Guard for the 5 A terminals on top of a transformer, 50,000 a year. Datum: case top, on the central screw's axis; mm.
- Case top falls 1° to front and rear. A raised deck, 49.5 x 39 and 0.8 high at its edges, locates the guard.
- A boss 10 in diameter stands at the centre, its top at 2.5.
- Terminal screws at x ±16 reach 8.7 high on a 6 mm² wire.
- Fixing: M3 x 20 screw, 6 mm head, drilled 1.2 for sealing wire; below the head a waist 2.3 x 14, then thread. The nut lies from +1 to -4; at least 3 of thread must engage. The undone screw must stay with the guard.
- 6 mm² wires leave on any side, at 16 pitch front and rear.
- IP20: nothing open may pass a 12.5 ball.
- Terminals stay visible; the guard can be sealed.

Clear flame-retardant polycarbonate keeps the terminals in view and is tough enough to nip with pliers. The cover is injection moulded, with its mould parted at the rim.

It is 55 x 45 x 17 mm with walls 2.5 mm thick at the rim, so the opening clears the deck by 0.25 mm at the ends and 0.5 mm front and rear. The rim follows the 1° fall. At 17 mm high, the screw reaches 4 mm into the nut.

Ten arches, 9.5 x 11 mm, serve all four sides. Each is a 1.2 mm panel in a scored web of about 0.45 mm, so only the needed ones are opened. A short slide on each wall forms them.

A 7 mm pillar guides the screw down to the boss. At its top a 2.7 mm lip lets the 3 mm thread be turned through once, then keeps it, with 13 mm of lift. A lug with a 1.2 mm eye takes the sealing wire. The eye lies across the mould's opening, so it needs a core pin of its own, drawn out sideways before the mould opens.

CAD program (FreeCAD, mm):

```python
"""Cover."""

import FreeCAD as App
import Part
from FreeCAD import Vector
from math import cos, pi, radians, sin, tan

DRAFT = 1
INNER_DRAFT = 0.6
CLEAR_D = 3.4
DECK_H = 1
NUT_BOSS_H = 1.5
PITCH = 16  # between wire arches; each terminal lies as far from the middle
COVER_W, COVER_D, COVER_H = 55, 45, 17
COVER_R, COVER_TOP_R, COVER_DRAFT = 3, 2, 3
COVER_RIM, COVER_ROOF, COVER_INNER_R = 2.5, 2, 1
ARCH_W, ARCH_H, ARCH_R, ARCH_FLARE = 9.5, 11, 4, 2
KNOCKOUT_IN, SCORE_W, SCORE_DEEP = 1.3, 0.7, 0.8  # leave a 1.2 panel in a 0.45 web, to nip out with pliers
PILLAR_D = 7
KEEPER_D, KEEPER_H = 2.7, 1  # lip through which the screw is turned once, and which then keeps it
LUG_X, LUG_Y, PIP_H = 1.5, 13, 1
LUG_W, LUG_T, LUG_H, LUG_R = 3.4, 3.5, 4, 1.5
SEAL_HOLE = 1.2
SLOPE = tan(radians(INNER_DRAFT))
RIM_DROP = COVER_D / 2 * tan(radians(DRAFT))


def rounded_rectangle(width, depth, radius, z):
    x, y = width / 2 - radius, depth / 2 - radius
    corners = [(x, y, 0), (-x, y, 90), (-x, -y, 180), (x, -y, 270)]
    arcs = [
        Part.makeCircle(radius, Vector(cx, cy, z), Vector(0, 0, 1), start, start + 90)
        for cx, cy, start in corners
    ]
    edges = []
    for i, arc in enumerate(arcs):
        following = arcs[(i + 1) % 4]
        edges += [arc, Part.makeLine(arc.Vertexes[-1].Point, following.Vertexes[0].Point)]
    return Part.Wire(edges)


def drafted_block(width, depth, radius, top, draft, top_radius):
    """A rounded block that narrows from the rim up to top, with its top edges rounded."""
    inset = (RIM_DROP + top) * tan(radians(draft))
    block = Part.makeLoft([
        rounded_rectangle(width, depth, radius, -RIM_DROP),
        rounded_rectangle(width - 2 * inset, depth - 2 * inset, radius - inset, top),
    ], True, True)
    return block.makeFillet(top_radius, [e for e in block.Edges if e.CenterOfMass.z > top - 0.01])


def cover_outside():
    """The cover's outer form, before it is hollowed."""
    form = drafted_block(COVER_W, COVER_D, COVER_R, COVER_H, COVER_DRAFT, COVER_TOP_R)
    # Lug for the sealing wire in front of the screw, and a low pip behind it
    sections = []
    for h in (0, LUG_H):
        x = LUG_W / 2 - h * tan(radians(DRAFT))
        y = LUG_T / 2 - h * tan(radians(DRAFT))
        corners = [(-x, -y), (x, -y), (x, y), (-x, y), (-x, -y)]
        sections.append(Part.makePolygon([Vector(px - LUG_X, py - LUG_Y, COVER_H + h) for px, py in corners]))
    lug = Part.makeLoft(sections, True, True)
    lug = lug.makeFillet(LUG_R, [
        e for e in lug.Edges
        if e.CenterOfMass.z > COVER_H + LUG_H - 0.01 and abs(e.CenterOfMass.y + LUG_Y) < 0.01
    ])
    pip = Part.makeCone(LUG_W / 2, LUG_W / 4, PIP_H, Vector(LUG_X, LUG_Y, COVER_H))
    return form.multiFuse([lug, pip]).removeSplitter()


def arch(x, y, inset=0):
    """Outline of a wire arch, upright at y, with its flared foot on the rim."""
    draft = radians(DRAFT)
    turns = (draft, (draft + pi / 2) / 2, pi / 2)
    top_r, flare_r = ARCH_R - inset, ARCH_FLARE + inset
    top_x = ARCH_W / 2 - ((ARCH_H - ARCH_R) * sin(draft) + ARCH_R) / cos(draft)
    flare_x = ARCH_W / 2 + ARCH_FLARE * (1 - sin(draft)) / cos(draft)
    foot_x = (ARCH_W + 3 * ARCH_FLARE) / 2 - inset

    # Up the right side from the foot, then down the left
    half = [(foot_x, inset - ARCH_FLARE), (foot_x, -inset)]
    half += [(flare_x - flare_r * cos(t), ARCH_FLARE - flare_r * sin(t)) for t in reversed(turns)]
    half += [(top_x + top_r * cos(t), ARCH_H - ARCH_R + top_r * sin(t)) for t in turns]
    outline = half + [(-px, pz) for px, pz in reversed(half)]
    p = [Vector(x + px, y, pz - RIM_DROP) for px, pz in outline]

    return Part.Face(Part.Wire([
        Part.makeLine(p[0], p[1]),
        Part.makeLine(p[1], p[2]),
        Part.Arc(p[2], p[3], p[4]).toShape(),
        Part.makeLine(p[4], p[5]),
        Part.Arc(p[5], p[6], p[7]).toShape(),
        Part.makeLine(p[7], p[8]),
        Part.Arc(p[8], p[9], p[10]).toShape(),
        Part.makeLine(p[10], p[11]),
        Part.Arc(p[11], p[12], p[13]).toShape(),
        Part.makeLine(p[13], p[14]),
        Part.makeLine(p[14], p[15]),
        Part.makeLine(p[15], p[0]),
    ]))


def knockouts(turn):
    """What is sunk into one wall: three wire arches in a long wall, two in an end, each scored all round."""
    across, count = (COVER_W, 2) if turn % 180 else (COVER_D, 3)
    y = -(across / 2 - KNOCKOUT_IN - SCORE_DEEP)
    sunk = []
    for i in range(count):
        x = (i - (count - 1) / 2) * PITCH
        recess = arch(x, y).extrude(Vector(0, -SCORE_DEEP - COVER_RIM, 0))
        panel = arch(x, y, SCORE_W).extrude(Vector(0, -SCORE_DEEP, 0))
        sunk.append(recess.cut(panel).rotated(Vector(0, 0, 0), Vector(0, 0, 1), turn))
    return sunk


cover = cover_outside()
cover = cover.cut([sunk for turn in (0, 90, 180, 270) for sunk in knockouts(turn)])
cover = cover.cut(drafted_block(
    COVER_W - 2 * COVER_RIM, COVER_D - 2 * COVER_RIM, COVER_INNER_R,
    COVER_H - COVER_ROOF, INNER_DRAFT, COVER_INNER_R / 2,
))

# The rim follows the draft of the case's top
below = Part.Face(Part.makePolygon([
    Vector(-COVER_W, 0, 0),
    Vector(-COVER_W, -COVER_D, -2 * RIM_DROP),
    Vector(-COVER_W, COVER_D, -2 * RIM_DROP),
    Vector(-COVER_W, 0, 0),
]))
cover = cover.cut(below.extrude(Vector(2 * COVER_W, 0, 0)))

# Pillar that guides the screw and stands on the nut's boss
pillar_z = DECK_H + NUT_BOSS_H
pillar_h = COVER_H - pillar_z
pillar = Part.makeCone(
    PILLAR_D / 2 - pillar_h * tan(radians(DRAFT)), PILLAR_D / 2, pillar_h, Vector(0, 0, pillar_z)
)
cover = cover.fuse(pillar).removeSplitter()
bore = Part.makeCone(CLEAR_D / 2 + COVER_H * SLOPE, CLEAR_D / 2 + KEEPER_H * SLOPE, COVER_H - KEEPER_H)
cover = cover.cut(bore)
cover = cover.cut(Part.makeCylinder(KEEPER_D / 2, COVER_H + 2, Vector(0, 0, -1)))
lug_eye = Part.makeCylinder(
    SEAL_HOLE / 2, 2 * LUG_T, Vector(-LUG_X, -LUG_Y - LUG_T, COVER_H + LUG_H - LUG_W / 2), Vector(0, 1, 0)
)
cover = cover.cut(lug_eye)

result = cover
Part.show(result)
```
